One of two comb fingers by which a 0.52 kg drone hangs from a rail of 19 to 25 mm. Holding must not depend on friction.

Datum: the clamp's pivot axis, with u outward along the clamp and w square to it, toward the rail.

- Clamp: a socket centred at u = 17.3, open at w = 3.5 and 6 mm deep, 3.85 mm along u and 11.85 mm across. Two M1.6 screws enter from the outer face, u = 21, at w = 0.5, 4 mm to each side of the middle.
- Opposite comb: five tines at 6 mm pitch. Yours has four, which pass between them.
- Locked position: pivots 31 mm apart, both clamps raised 67 degrees from flat.
- Abrasive patches, 0.2 mm thick and 3 mm wide, are glued to all flanks.

On a 25 mm rail the contact force reaches 5.4 N. Outdoors; ten a year.

The weight itself should shut the finger. Each tine ends in a hook of 30.5 mm radius, centred 1 mm outboard of the pivot. The rail's force always points away from that centre, so it passes the pivot on the closing side. A 10 mm inner curve joins hook and root.

The tines are 3 mm thick, half the pitch, where the locked combs cross. Each flank leans by 2.6 degrees, so the combs enter with room to spare and wedge only at the tightest span. Recesses 0.2 mm deep let the patches lie flush, and the tips have a small lead-in.

A round bar of 4.4 mm radius ties the tines together, relieved where the other hooks pass. The tenon, 3.6 x 11.6 mm, holds two captive nuts. At its root, 5.4 N on a 16 mm lever gives 86/25 = 3.4 MPa.

Resin printing suits these fine, leaning flanks. The finger is printed on its back, which keeps them upright.

The model, in FreeCAD:

```python
"""Four-tine finger."""

import FreeCAD as App
import Part
from FreeCAD import Vector
from math import acos, atan, atan2, cos, degrees, radians, sin, sqrt


def polar(r, angle):
    """A vector in the XZ plane, with its angle in degrees from x towards z."""
    return Vector(r * cos(radians(angle)), 0, r * sin(radians(angle)))


CLEAR = {1.6: 1.9, 2: 2.4, 2.2: 2.6, 3: 3.4}
NUT = {1.6: (3.2, 1.3), 2: (4, 1.6), 3: (5.5, 2.4)}  # across flats, height
NUT_PLAY = 0.1
SPAN_LOCKED = 25
BEAM_INSET = 3  # each pivot lies this far outside the span, so the locked pivots are 25 + 2 x 3 = 31 apart
STEM_W = 15
SOCKET_U, SOCKET_W = (13.5, 21), (-2.5, 3.5)
TENON_U, TENON_T, TENON_W = 17.3, 3.6, 11.6
FINGER_SCREW_Y, FINGER_SCREW_W = 4, 0.5
TENON_NUT_U = TENON_U + 0.4
ROOT, ROOT_R, ROOT_RELIEF_R = Vector(18.4, 0, 12.2), 4.5, 36.2
TINE_PITCH, TINE_TAPER, TINE_LEAD_IN, LOCK_TILT = 6, 0.09, 0.4, 67
HOOK_CENTRE, HOOK_R, HOOK_ARC = Vector(1, 0, 0), 30.5, (71, 99)
GRIP_R = 10  # the inner curve between root and hook
GRIP_CENTRE = HOOK_CENTRE + polar(HOOK_R - GRIP_R, HOOK_ARC[0])
TINE_BACK = [Vector(22.8, 0, 12.2), Vector(23, 0, 21), Vector(14.8, 0, 32.3), Vector(-4.1, 0, 32)]
PATCH_R, PATCH_W, PATCH_ARC, PATCH_T = GRIP_R + 2.2, 3, (-20, 50), 0.2  # where the tines rub
TILT = App.Rotation(Vector(0, 1, 0), LOCK_TILT)
LOCKED_MIDDLE = TILT.multVec(Vector(-SPAN_LOCKED / 2 - BEAM_INSET, 0, 0))  # midway between the pivots when locked, seen from a clamp


def block(x, y, z):
    """A box between two values on each axis."""
    return Part.makeBox(abs(x[1] - x[0]), abs(y[1] - y[0]), abs(z[1] - z[0]), Vector(min(x), min(y), min(z)))


def cross_cylinder(centre, r, length):
    """A cylinder along y, centred on a point."""
    return Part.makeCylinder(r, length, centre - Vector(0, length / 2, 0), Vector(0, 1, 0))


def bore(start, way, d, depth):
    """A flat-bottomed hole from a point along a direction."""
    return Part.makeCylinder(d / 2, depth, start, way)


def nut_slot(d, seat, axis, way, length):
    """A slot that takes a nut from the side and keeps it from turning. The nut bears at seat, stands along axis, and comes in from way."""
    flats, height = (size + NUT_PLAY for size in NUT[d])
    corner = flats / sqrt(3)
    across = axis.cross(way)
    outline = [(-corner, 0), (-corner / 2, -flats / 2), (length, -flats / 2), (length, flats / 2), (-corner / 2, flats / 2)]
    points = [seat + way * a + across * b for a, b in outline]
    return Part.Face(Part.makePolygon(points + points[:1])).extrude(axis * height)


def both(half):
    return -half, half


def flank(side):
    """A tine's flank, as the placement of the XZ plane. The tine is half a pitch thick where the locked combs cross midway."""
    lean = App.Rotation(TILT.multVec(Vector(0, 0, 1)), side * degrees(atan(TINE_TAPER / 2)))
    return App.Placement(Vector(0, side * TINE_PITCH / 4, 0), lean, LOCKED_MIDDLE)


def patch_outline(play=0.0):
    half = (PATCH_W + play) / 2
    start, end = PATCH_ARC
    middle = (start + end) / 2

    def point(r, angle):
        return GRIP_CENTRE + polar(r, angle)

    inner, outer = PATCH_R - half, PATCH_R + half
    start_cap = point(PATCH_R, start) + polar(half, start - 90)
    end_cap = point(PATCH_R, end) + polar(half, end + 90)
    edges = [
        Part.Arc(point(outer, start), point(outer, middle), point(outer, end)),
        Part.Arc(point(outer, end), end_cap, point(inner, end)),
        Part.Arc(point(inner, end), point(inner, middle), point(inner, start)),
        Part.Arc(point(inner, start), start_cap, point(outer, start)),
    ]
    return Part.Face(Part.Wire([e.toShape() for e in edges]))


def make_tine(patched):
    """One tapered tine, with a lead-in at its tip and, on the patched sides, a recess in which the sandpaper lies flush."""
    on_hook = lambda angle: HOOK_CENTRE + polar(HOOK_R, angle)

    # where the grip curve runs into the round root
    to_root = ROOT - GRIP_CENTRE
    d = to_root.Length
    grip_end_angle = degrees(atan2(to_root.z, to_root.x) - acos((d**2 + GRIP_R**2 - ROOT_R**2) / (2 * d * GRIP_R)))
    grip_end = GRIP_CENTRE + polar(GRIP_R, grip_end_angle)

    # where the round root runs into the straight back
    along = (TINE_BACK[1] - TINE_BACK[0]).normalize()
    offset = TINE_BACK[0] - ROOT
    b = offset.dot(along)
    root_end = TINE_BACK[0] + along * (sqrt(b**2 - offset.dot(offset) + ROOT_R**2) - b)

    edges = [
        Part.Arc(on_hook(HOOK_ARC[1]), on_hook(sum(HOOK_ARC) / 2), on_hook(HOOK_ARC[0])),
        Part.Arc(on_hook(HOOK_ARC[0]), GRIP_CENTRE + polar(GRIP_R, (HOOK_ARC[0] + grip_end_angle) / 2), grip_end),
        Part.Arc(grip_end, ROOT + polar(ROOT_R, -90), root_end),
        Part.LineSegment(root_end, TINE_BACK[1]),
        Part.Arc(*TINE_BACK[1:]),
        Part.LineSegment(TINE_BACK[3], on_hook(HOOK_ARC[1])),
    ]
    profile = Part.Face(Part.Wire([e.toShape() for e in edges]))
    tine = profile.translated(Vector(0, -TINE_PITCH / 2, 0)).extrude(Vector(0, TINE_PITCH, 0))
    for side in (1, -1):
        outside = block((-50, 50), (0, side * 10), (-50, 50))
        tine = tine.cut(outside.transformed(flank(side).toMatrix()))
    tip = [e for e in tine.Edges if e.CenterOfMass.x < -3.8 and abs(e.CenterOfMass.y) > 0.1]
    tine = tine.makeChamfer(TINE_LEAD_IN, tip)
    for side in patched:
        recess = patch_outline(0.1).extrude(Vector(0, -side * PATCH_T, 0))
        tine = tine.cut(recess.transformed(flank(side).toMatrix()))
    return tine


def tines(count):
    """Each tine's y, and the sides on which it meets a tine of the other comb."""
    places = [(k - (count - 1) / 2) * TINE_PITCH for k in range(count)]
    return [(y, [side for side in (-1, 1) if side * y < 2 * TINE_PITCH]) for y in places]


count = 4

comb = [(y, make_tine(patched)) for y, patched in tines(count)]

finger = block((TENON_U - TENON_T / 2, TENON_U + TENON_T / 2), both(TENON_W / 2), SOCKET_W)
finger = finger.makeChamfer(0.4, [e for e in finger.Edges if e.CenterOfMass.z < SOCKET_W[0] + 0.01])
stem = block((SOCKET_U[0] + 1, SOCKET_U[1]), both(STEM_W / 2), (SOCKET_W[1], ROOT.z))
root = cross_cylinder(ROOT, ROOT_R - 0.1, (count - 1) * TINE_PITCH)
finger = finger.fuse([stem, root]).removeSplitter()
# room for the other comb's hooks at the tightest span
finger = finger.cut(cross_cylinder(LOCKED_MIDDLE * 2, ROOT_RELIEF_R, count * TINE_PITCH)).removeSplitter()
finger = finger.fuse([tine.translated(Vector(0, y, 0)) for y, tine in comb]).removeSplitter()
for s in (1, -1):
    finger = finger.cut(bore(Vector(SOCKET_U[1], s * FINGER_SCREW_Y, FINGER_SCREW_W), Vector(-1, 0, 0), CLEAR[1.6], 7))
    finger = finger.cut(nut_slot(1.6, Vector(TENON_NUT_U, s * FINGER_SCREW_Y, FINGER_SCREW_W), Vector(-1, 0, 0), Vector(0, s, 0), 3))

result = finger.removeSplitter()
Part.show(result)
```
